Wanted: the driven pulley for a robot's forearm roll. It sits on the reducer's hollow input shaft, 25 mm in diameter and free for 13 mm of length, with a parallel key 4 mm wide that stands 1.2 mm out of the shaft.

The belt is HTD with 3 mm pitch, 6 mm wide. The motor's pulley has 26 teeth and side flanges, and the step-down must be 1.73 : 1. The belt is already on the motor's pulley when it is fitted, and has to slide over yours from the shaft's end. Peak torque is 1.7 N m with frequent reversals, and the speed reaches 3,400 rpm. The pulley must not creep along the shaft. 100 a year.

26 × 1.73 gives 45 teeth, so the tips lie on 42.2 mm. The pulley has no flanges, because the belt comes on from the end; those on the motor's pulley keep it in track. The body is 10 mm wide for the 6 mm belt, which leaves 2 mm each side for misalignment, and fits the 13 mm of shaft.

It is turned from 6061-T6, light for quick reversals. The tooth gaps are then milled and the keyway broached. At 1.7 N m the key carries 1.7/0.0125 = 136 N, about 11 MPa on its side.

One M3 set screw bears on the key and stops creep. Its hole cuts the middle out of one tooth, but the screw sits below the tooth roots, clear of the belt. The tooth tips are rounded to 0.2 mm to spare the belt.

The model, in build123d:

```python
"""Roll pulley."""

import math
from collections import namedtuple
from build123d import *

X, Y, Z = Vector(1, 0, 0), Vector(0, 1, 0), Vector(0, 0, 1)
PITCH = {3: 0.5, 4: 0.7, 5: 0.8, 6: 1, 8: 1.25, 10: 1.5, 12: 1.5, 16: 1.5, 20: 1.5, 25: 1.5}
LEAD_IN = 0.5
Gear = namedtuple("Gear", "out_d out_pcd out_n out_m body_d flange_d pcd n m ring step front back pilot_d end pitch_d shaft_d tail hollow")
GEAR_17 = Gear(46, 35, 6, 4, 62, 79, 71, 6, 4, 11, 3, 30, 38, 48, 45, 43, 25, 58, 19)
Stage = namedtuple("Stage", "teeth width belt_w centres")
STAGE_4 = Stage(45, 10, 6, 40.2)
BELT_PITCH = 3
PITCH_LINE = 0.38
TOOTH_DEPTH = 1.3
TOOTH_GAP = 2
TOOTH_TIP_R = 0.2
KEY_W = {8: 3, 11: 4, 14: 5, 25: 4, 30: 4}
KEYWAY = 1.4


def facing(at, way):
    """The place of a round piece at a point, with its z along a way."""
    first = Y if abs(way.X) > 0.5 else X
    return Plane(Vector(at), x_dir=first - way * first.dot(way), z_dir=way).location


def block(x0, x1, y0, y1, z0, z1, r=0, along=Axis.Z):
    with BuildPart() as part:
        with Locations((x0, y0, z0)):
            Box(x1 - x0, y1 - y0, z1 - z0, align=Align.MIN)
        if r:
            fillet(part.edges().filter_by(along) if along else part.edges(), r)
    return part.part


def turned(profile, at=(0, 0, 0), way=Z):
    """The closed profile of (radius, height) points, revolved; a third number rounds that corner."""
    with BuildPart() as part:
        with BuildSketch(Plane.XZ) as section:
            Polygon(*[corner[:2] for corner in profile], align=None)
            for corner in profile:
                if len(corner) > 2:
                    fillet(section.vertices().sort_by_distance(corner[:2])[0], corner[2])
        revolve(axis=Axis.Z)
    return facing(at, way) * part.part


def rod(d, length, at=(0, 0, 0), way=Z, draft=0):
    return turned([(0, 0), (d / 2, 0), (d / 2 - length * math.tan(math.radians(draft)), length), (0, length)], at, way)


def key(unit, height, z0, z1):
    """The parallel key in the shaft of a motor or gear, or its keyway in a hub."""
    return block(unit.shaft_d / 2 - 1.5, unit.shaft_d / 2 + height, -KEY_W[unit.shaft_d] / 2, KEY_W[unit.shaft_d] / 2, z0, z1)


def pilot_hole(cut):
    """Diameter and depth of the drilled hole under a thread or a reamed hole."""
    if cut.kind == "tap":
        return round(cut.d - PITCH[cut.d], 1), cut.depth + 2 * PITCH[cut.d]
    return round(cut.d - 0.2, 1), cut.depth + 1


def machine(cuts):
    """Takes holes and seats out of the piece being built."""
    for cut in cuts:
        r, floor = cut.d / 2, [(0, cut.depth)]
        if cut.kind in ("tap", "ream"):
            d, depth = pilot_hole(cut)
            floor = [(d / 2, cut.depth), (d / 2, depth), (0, depth + d / 2 * math.tan(math.radians(20)))]
        mouth = [(r + LEAD_IN, 0), (r, LEAD_IN)] if cut.kind == "seat" else [(r, 0)]
        hole = turned([(0, 0), *mouth, (r, cut.depth), *floor])
        add([facing(at, cut.way) * hole for at in cut.at], mode=Mode.SUBTRACT)


def lathe_piece(profile, cuts=()):
    outside, inside = profile
    with BuildPart() as part:
        add(turned(outside + inside[::-1]))
        machine(cuts)
    return part.part


def tip_radius(teeth):
    return teeth * BELT_PITCH / math.tau - PITCH_LINE


def pulley_profile(stage, gear):
    r, bore = tip_radius(stage.teeth), gear.shaft_d / 2
    return [(r, stage.width), (r, 0)], [(bore + LEAD_IN, stage.width), (bore, stage.width - LEAD_IN), (bore, LEAD_IN), (bore + LEAD_IN, 0)]


stage = STAGE_4
gear = GEAR_17

r = tip_radius(stage.teeth)
with BuildPart() as part:
    add(lathe_piece(pulley_profile(stage, gear)))
    with BuildSketch():
        with PolarLocations(r - TOOTH_DEPTH + TOOTH_GAP, stage.teeth, 180 / stage.teeth):
            SlotOverall(2 * TOOTH_GAP, TOOTH_GAP)
    extrude(amount=stage.width, mode=Mode.SUBTRACT)
    fillet([edge for edge in part.edges().filter_by(Axis.Z) if math.hypot(edge.center().X, edge.center().Y) > r - 0.1 and abs(edge.center().Y) > 0.1], TOOTH_TIP_R)
    add([key(gear, KEYWAY, 0, stage.width), rod(3, 30, (0, 0, stage.width / 2), X)], mode=Mode.SUBTRACT)

result = part.part
```
